- Covers a signal lamp under each arm of a spraying drone, so the pilot can tell from afar which way it points.
- The light comes down through a 12 mm hole in a flat, painted aluminium cover. Cooling fins 9 mm high hang from the cover, starting 11 mm from the hole's centre on the side toward the rotor.
- It must be seen from the sides as well as from below.
- It must seal the hole against spray and hosing, and survive knocks from stalks and stones.
- Six an aircraft, two of them red: 120,000 a year from one tool.

To be seen from the side, the lens has to stand out below the cover. I make it a cup 10 mm deep with a rounded end, injection-moulded in polycarbonate, which takes knocks without shattering. It must be a light-diffusing grade: the light enters from above through the hole, and would pass through a clear cup and on downward, where a diffusing one glows to the sides too. Toward the fins, only the last 1 mm of the cup stands clear of them in a level view; more of it shows from below. So thin a strip is too little from afar, so on that side the cup as drawn misses the need to be seen from the sides. It must become 5 mm deeper, 15 mm in all, so that 6 mm stands clear of the 9 mm fins. The colour is in the plastic, so one mould serves both versions.

The cup is 22 mm across at its open end. The rim is a flat ring 2 mm wide, well outside the 12 mm hole. Centred on the hole, it would just touch the fins, so it is set 0.5 mm away from them; its inner edge still clears the hole by 2.5 mm. It is glued to the cover, and this one joint both holds and seals it, without screws or a gasket.

The wall is about 2 mm throughout, so it cools evenly and shows no sink marks. The sides taper toward the tip, which lets both mould halves draw straight. The gate is at the pole, so the glued rim stays clean and flat.

The model, in OpenSCAD:

```openscad
// Lamp lens.

$fn = 180;

arc_steps = 32;

function unit(v) = v / norm(v);

// The arc of radius r that rounds corner p between its neighbours a and b.
function rounded(a, p, b, r) =
    let (
        u = unit(a - p),
        v = unit(b - p),
        half = acos(u * v) / 2,
        centre = p + unit(u + v) * r / sin(half),
        first = p + u * r / tan(half) - centre,
        start = atan2(first[1], first[0]),
        sweep = -sign(cross(u, v)) * (180 - 2 * half)
    )
    [for (i = [0 : arc_steps])
        let (angle = start + sweep * i / arc_steps)
        centre + r * [cos(angle), sin(angle)]];

// A polygon with its corners rounded; a point's third number is a radius of its own.
module outline(points) {
    n = len(points);
    flat = [for (p = points) [p[0], p[1]]];
    polygon([
        for (i = [0 : n - 1])
            each len(points[i]) > 2
                ? rounded(flat[(i + n - 1) % n], flat[i], flat[(i + 1) % n], points[i][2])
                : [flat[i]]
    ]);
}

// Revolves a profile of (radius, height) about the z axis.
module spin(profile) {
    rotate_extrude() outline(profile);
}

module lens() {
    spin([[9, 0], [11, 0], [10.4, -10, 6], [0, -10], [0, -8], [8.5, -8, 4]]);
}

lens();
```
